- Runs through the middle of a robot's wrist joint. It turns with the output and brings that angle back to an encoder at the rear. Distances are from the housing's front face.
- Front: glued into the output flange's 12.06 mm bore, from 2 to 12 mm.
- A 12 mm grease seal runs on it at 13 to 16 mm, and spins with the motor shaft.
- The motor shaft, with a 13 mm bore, spins around it at 3,030 rpm.
- Encoder ring: 10.02 mm bore, 85.5 to 92.5 mm. It needs a stop at its front and is held by a set screw.
- Rear bearing: 10 × 19 × 5 mm, at 93 to 98 mm.
- Cables pass through, including a plug of 7 × 2.9 mm.
- Only drag from the seal and bearing loads it.
- 60 a year.

Start with the plug: its diagonal is 7.6 mm, so the bore is 8 mm. The motor shaft allows less than 13 mm outside. A 12 mm tube leaves 0.5 mm of air around it and a 2 mm wall.

The tube is 96 mm long, from 2 to 98 mm. Its first 0.5 mm is tapered, so it enters the flange easily.

At 85.5 mm the outside steps down to 10 mm. The step stops the encoder ring at the right height for its reader, and the same diameter carries the rear bearing. The wall there is 1 mm, enough since no drive torque passes. Just in front of the step, the outside tapers from 12 to 11.2 mm.

Stainless 316 gives the seal a surface that does not rust, and it stays stiff with such a thin wall. The tube is turned.

Plain turned 316 would not do for the seal. The lip rubs at π × 0.012 m × 3,030 / 60 = 1.9 m/s and needs about 45 HRC; annealed 316 has less than 20, and the fine spiral left by turning can pump grease past the lip. So the outside from 12 to 17 mm is plunge-ground to Ra 0.2 to 0.8 µm, which leaves no spiral, and the tube is then surface-hardened by low-temperature carburising, which takes the skin well past 45 HRC and keeps it rust-free and to size. The grinding comes first, because the hard skin is only a few hundredths of a millimetre deep.

The part in FreeCAD (millimetres):

```python
"""Small centre tube."""

import FreeCAD as App
import Part
from FreeCAD import Vector

SMALL = {"brake": 66}
TAIL_BEARING = (10, 19, 5)
TUBE_D = 12
TUBE_BORE = 8
TUBE_FROM = 2
BRAKE_T = 12
ENCODER_ROOM = 15
CODE_Z = {"output encoder": 7.5}

stack = SMALL["brake"] + BRAKE_T
end = stack + ENCODER_ROOM + TAIL_BEARING[2]
shoulder = stack + CODE_Z["output encoder"]
edge = 0.3  # lead-in chamfer on each square edge

# Half the section, as corners (r, z)
corners = [
    (TUBE_BORE / 2 + edge, TUBE_FROM),
    (TUBE_D / 2 - 0.5, TUBE_FROM),
    (TUBE_D / 2, TUBE_FROM + 0.5),
    (TUBE_D / 2, shoulder - 1),
    (TUBE_D / 2 - 0.4, shoulder),
    (TAIL_BEARING[0] / 2, shoulder),
    (TAIL_BEARING[0] / 2, end - edge),
    (TAIL_BEARING[0] / 2 - edge, end),
    (TUBE_BORE / 2 + edge, end),
    (TUBE_BORE / 2, end - edge),
    (TUBE_BORE / 2, TUBE_FROM + edge),
]
points = [Vector(r, 0, z) for r, z in corners]
section = Part.Face(Part.makePolygon(points + points[:1]))

# For the grease seal, the outside is plunge-ground from 12 to 17, to Ra 0.2 to 0.8; then the tube is carburised at low temperature
tube = section.revolve(Vector(0, 0, 0), Vector(0, 0, 1), 360)

result = tube
Part.show(result)
```
